Two upright side plates carry the pivots of a lifting arm on a turning turret; 40 are needed a year. From the middle of the plate's lower edge, the pivot axes lie 314.55 and 469.55 mm up. At each, a bearing housing enters from outside with an 85 mm spigot 10 mm long, and six M8 screws on a 102 mm circle hold its 120 mm flange. An 85 mm seal, 8 mm wide, sits in the same bore behind the spigot. The plate stands on a base 250 mm long and is welded to walls at its front and rear edges. A tie 12.7 mm thick and 50 mm long is welded between the two plates, flush with their tops and centred over the axes; under it the arm's upper link, 127 mm high, tilts 30 degrees each way about the upper axis. A 9.53 mm hanger for the lift cylinder is welded to the plate's outer face, from 45 mm behind the middle rearward and up to 174.55 mm high. A 16 mm hose crosses it 49.55 mm up. Each bearing loads it with up to about 26 kN, and the turret's foot sees 11 kN m, shared by the two plates. There is free room up to 650 mm high. Indoor use.

The bore settles the thickness. Spigot and seal need 10 + 8 mm, and the seal lies 0.5 mm in, so 18.5 mm must fit; 19.05 mm plate does it. S355 welds well and comes in that thickness.

The outline is laser-cut, 250 x 574.55 mm, and the two 85 mm bores are machined with 0.5 mm lead-ins so that the seals enter unharmed. They are cut undersize at first and finished once the turret is welded, in one setting with the other plate's, as the welds would pull them out of line. The twelve M8 threads go right through, which makes them easy to tap. The plate ends 105 mm above the upper axis. The 60 mm flange radius needs less, but the tie does not: its underside lies 92.3 mm above the axis, and the tilted link reaches 63.5 / cos 30° + 25 x tan 30° = 88 mm up at the tie's edge.

Strength isn't critical: half of 11 kN m on a 250 x 19.05 mm section gives 28 MPa. The hose hole is 30 mm and lies on the plate's centre line, where bending is least. The top corners are rounded, 70 mm at the rear and 15 mm in front.

CAD program (build123d, mm):

```python
"""Turret side, lying flat: y runs up the plate from the middle of its lower edge, x to the rear, z through its thickness."""

import math
from collections import namedtuple
from build123d import *

T19 = 19.05
T25 = 25.4
EDGE = 0.5  # lead-in on the bores in plates
COLUMN_LENGTH = 2240
FLANGE_T = 24
COLUMN_TOP = T25 + COLUMN_LENGTH + FLANGE_T
Bearing = namedtuple("Bearing", "name bore od width cone cup corner roller rollers angle lean apex reach cup_grams cone_grams")
B30218 = Bearing("30218", 90, 160, 32.5, 30, 26, 2.5, 16.4, 21, 15.996, 14.158, -231.165, 255.526, 825, 1675)
B30220 = Bearing("30220", 100, 180, 37, 34, 29, 3, 18.8, 20, 15.996, 14.12, -259.299, 286.948, 1204, 2446)
Seal = namedtuple("Seal", "shaft od wide grams")
LockNut = namedtuple("LockNut", "size thread pitch od high slot washer_od washer_t tab groove grams")  # DIN 981 nut, DIN 5406 washer
Pivot = namedtuple("Pivot", "near far seal nut hub_d hub_length shoulder_d far_back gap flange_d flange_t root_r pilot_d bore screw circle angles nipple_z")
FORKED = [a + turn for turn in (0, 180) for a in (-45, -15, 15, 45)]  # eight screws that leave a lane free
SLEW = Pivot(B30220, B30218, Seal(150, 180, 15, 260), LockNut(18, 90, 2, 120, 16, 10, 126, 2, 10, 12.7, 560), 225, 260, 146, 258, 2, 200, 25, 2.5, 80, 40, 16, 172, [a + 90 for a in FORKED], 95)
SLEW_SHOULDER = 156
SLEW_TOP = COLUMN_TOP + FLANGE_T + SLEW_SHOULDER
PIVOT_Z, PIVOT_SPACING = 2830, 155
TURRET_Z = SLEW_TOP + SLEW.gap + SLEW.flange_t  # underside of its base
TURRET_LONG = 250
TURRET_TOP = 3090
TURRET_CORNER = 70
SUPPLY_Z, SUPPLY_HOLE = 2565, 30
HOUSING_SPIGOT_D = 85
HOUSING_CIRCLE, HOUSING_SCREWS, HOUSING_SCREW = 102, 6, 8


def sin(degrees):
    return math.sin(math.radians(degrees))


def cos(degrees):
    return math.cos(math.radians(degrees))


def circle(diameter, angles):
    """Points on a bolt circle; a number gives so many, evenly spaced."""
    angles = [360 * k / angles for k in range(angles)] if isinstance(angles, int) else angles
    return [(diameter / 2 * cos(a), diameter / 2 * sin(a)) for a in angles]


TURRET_FLOOR = TURRET_Z + T19


def rims(piece, diameter):
    """The edges of the bores of that size, in groups from the lowest up."""
    return piece.edges().filter_by(GeomType.CIRCLE).filter_by(lambda e: abs(2 * e.radius - diameter) < 0.01).group_by(Axis.Z)


def housing_screws(height):
    return [(x, height + z + y) for z in (0, PIVOT_SPACING) for x, y in circle(HOUSING_CIRCLE, HOUSING_SCREWS)]


def housing_centres(height):
    return [(0, height), (0, height + PIVOT_SPACING)]


def housing_seats(plate, height):
    """Bores and threads for two bearing housings, the lower at that height."""
    with Locations(*housing_centres(height)):
        Hole(HOUSING_SPIGOT_D / 2)
    chamfer([edge for face in rims(plate, HOUSING_SPIGOT_D) for edge in face], EDGE)
    with Locations(*housing_screws(height)):
        Hole(HOUSING_SCREW / 2)


with BuildPart() as plate:
    with BuildSketch() as outline:
        Rectangle(TURRET_LONG, TURRET_TOP - TURRET_FLOOR, align=(Align.CENTER, Align.MIN))
        fillet(outline.vertices().group_by(Axis.Y)[-1].sort_by(Axis.X)[-1], TURRET_CORNER)
        fillet(outline.vertices().group_by(Axis.Y)[-1].sort_by(Axis.X)[0], 15)
        with Locations((0, SUPPLY_Z - TURRET_FLOOR)):
            Circle(SUPPLY_HOLE / 2, mode=Mode.SUBTRACT)
    extrude(amount=T19)
    housing_seats(plate, PIVOT_Z - TURRET_FLOOR)

result = plate.part
```
